- Tells a slotted optical switch on which side of home a rotating shaft stands, so that it can home by the shorter way. Range ±180°, up to 800°/s.
- Datum: the shaft's axis and an upward-facing shoulder on it.
- Above the shoulder the shaft is 12 mm, with a flat 5 mm from the axis, a quarter turn from the switch at home.
- A pulley begins 7 mm above the shoulder. A locknut ends 0.8 mm below it.
- The switch's slot is 5 mm wide, centred 24.5 mm from the axis. It is open upward, from 3.5 mm below the shoulder to 4 mm above. The switch's 2.5 mm lead leaves from the slot's inner wall, 2 mm below the shoulder, and rises outward.
- Fixed posts leave a free radius of 34 mm.
- Stray light and flux fumes are present.
- Needed: 1,200 a year.

A single narrow blade would mark home but not say which way to turn. A half-circle vane does both: the switch is dark through one half turn and lit through the other, and the edge is home.

The vane is 1.5 mm thick, between radii of 23.5 and 25 mm, which leaves at least 1.3 mm to the slot's walls. It hangs 7 mm from a 2 mm disc and enters the slot by 6 mm, with 1.5 mm below it and 1 mm between disc and switch.

A lead from the slot's inner wall starts inside the vane's circle and rises through its path, so the turning vane would hit it. The designer who places the switch is therefore asked to turn it end for end before assembly, so that the lead leaves from the outer wall, and to keep the lead at least 28 mm from the axis, 3 mm clear of the vane. The switch's slot and screw holes are symmetric, so both stay in place and the flag suits the turned switch.

A 20 mm hub fills the rest of the 7 mm between shoulder and pulley. It takes an M3 set screw on the shaft's flat, which fixes the angle. The screw faces the half without a vane, so a key reaches it.

Milling from 6061 bar makes disc, hub and vane in one piece with no joint to slip. Black anodising keeps reflections down.

CAD program (CadQuery, mm):

```python
"""R flag, about the shaft's axis. z = 0 is the disc's underside, 5 mm above the shaft's shoulder."""

import cadquery as cq

R_SHAFT_D = 12
R_FLAG_T = 2
R_FLAG_HUB = (20, 5)
R_FLAG_SCREW = -2.2
R_VANE = (23.5, 25)
R_VANE_H = 7

(hub, drop), outer = R_FLAG_HUB, 2 * R_VANE[1]

flag = (
    cq.Workplane("XZ")
    .polyline([
        (R_SHAFT_D / 2, -drop),
        (hub / 2, -drop),
        (hub / 2, 0),
        (outer / 2, 0),
        (outer / 2, R_FLAG_T),
        (R_SHAFT_D / 2, R_FLAG_T),
    ])
    .close()
    .revolve(360, (0, 0, 0), (0, 1, 0))
)

vane = (
    cq.Workplane("XZ")
    .moveTo(R_VANE[0], -R_VANE_H)
    .rect(R_VANE[1] - R_VANE[0], R_VANE_H, centered=False)
    .revolve(180, (0, 0, 0), (0, 1, 0))
)

screw = (
    cq.Workplane("XZ", origin=(0, -hub / 2, R_FLAG_SCREW))
    .circle(3 / 2)
    .extrude(-hub / 2)
)

result = flag.union(vane).cut(screw)
```
